Inside a robot's sprung axle, this part holds down a rubber ball that preloads the suspension. Origin at its centre on the underside; X points to the robot's near end; mm.

- The ball buttons into an 8.5 hole at the origin, in 1.5 plate, and pushes up with about 21 N.
- Four standoffs below take M2.5 screws at (17.8, ±34) and (-15.2, ±30.8).
- The part goes in from above between two walls, 79 apart. On the way it passes screw tips, 3 across, that stick out of the walls at X = -20 as far as Y = ±37.5.
- On each side a turning shaft end, 5.4 across, reaches in to Y = ±32.3. Its axis is at X = 0, 2.1 below the underside.
- On each side, a pair of motor leads must be tied down with a 2.5 wide cable tie.
- Two hex standoffs of the robot's body, 4 across flats, rise past the part's outer end at (25, ±18.5). The axle, and this part with it, yaws up to 2° against them.

Make 3,000 a year.

The shaft ends turn up to 0.6 mm above the underside, so a plain rectangle would rub. A bay in each side, 26 mm wide and open to the edge, starts 28 mm from the centreline and leaves 4.3 mm beyond the shaft's tip.

The plate is 76 mm wide, with 1.5 mm to each wall. Its inner corners are cut off by 6 mm, which lets it drop past the screw tips with about 1 mm to spare.

It is laser cut from 1.5 mm 5052-H32, to suit the ball's groove, then tumbled and anodised black. Two slots on each side leave a bar 4.75 mm wide next to the bay, and the cable tie goes round that bar.

The slots also make the weakest section. At the inner one 12.5 mm of metal remains, and the ball's 21 N bends it with about 200 N·mm. That is 200 / 4.7 mm³ = 43 MPa, low for this alloy.

The part in build123d (millimetres):

```python
"""Upper plate."""

from build123d import *

SHEET = 1.5
M25_HOLE = 2.7
SIDES = (-1, 1)
MODULE_POSTS = [(17.8, 34), (-15.2, 30.8)]
BALL_HOLE = 8.5
CARRIER_L = 45
NOTCH_W, OUTER_NOTCH, INNER_NOTCH = 49.6, 3.5, 5
UPPER_W, UPPER_BAY, UPPER_BAY_Y = 76, (-11, 15), 28
UPPER_SLOT, UPPER_SLOT_W, UPPER_SLOT_YS, UPPER_CROSS_SLOT_X = (-8.5, 15.5), 3.5, (13, 21.5), 14


def both(*points):
    """The points and their images across the X axis."""
    return [(x, s * y) for x, y in points for s in SIDES]


def closed(half):
    """A closed outline from its half on +Y, which runs toward -X."""
    return half + [(x, -y) for x, y in reversed(half)]


def module_outline(width):
    """Plan of the plate before its corners are cut, notched at both ends."""
    x, y = CARRIER_L / 2, NOTCH_W / 2
    return closed([(x - OUTER_NOTCH, y - OUTER_NOTCH), (x, y), (x, width / 2), (-x, width / 2), (-x, y), (INNER_NOTCH - x, y - INNER_NOTCH)])


with BuildPart() as plate:
    with BuildSketch() as plan:
        Polygon(*module_outline(UPPER_W), align=None)
        for end, size in ((1, 2.5), (-1, 6)):  # the inner corners pass the motor screws' tips
            chamfer([v for v in plan.vertices() if abs(v.Y) > UPPER_W / 2 - 0.1 and end * v.X > CARRIER_L / 2 - 0.1], size)
        # Bays for the gearboxes' idle shaft ends
        with Locations(*both((sum(UPPER_BAY) / 2, UPPER_W / 2))):
            RectangleRounded(UPPER_BAY[1] - UPPER_BAY[0], UPPER_W - 2 * UPPER_BAY_Y, 3, mode=Mode.SUBTRACT)
        fillet([v for v in plan.vertices() if not NOTCH_W / 2 + 0.1 < abs(v.Y) < UPPER_BAY_Y + 3.1], 1.2)
        Circle(BALL_HOLE / 2, mode=Mode.SUBTRACT)
        with Locations(*both(*MODULE_POSTS)):
            Circle(M25_HOLE / 2, mode=Mode.SUBTRACT)
        with Locations(*both(*[(sum(UPPER_SLOT) / 2, y) for y in UPPER_SLOT_YS])):
            SlotOverall(UPPER_SLOT[1] - UPPER_SLOT[0], UPPER_SLOT_W, mode=Mode.SUBTRACT)
        with Locations((UPPER_CROSS_SLOT_X, 0)):
            SlotOverall(13, 3, rotation=90, mode=Mode.SUBTRACT)
    extrude(plan.sketch, SHEET, dir=(0, 0, 1))

result = plate.part
```
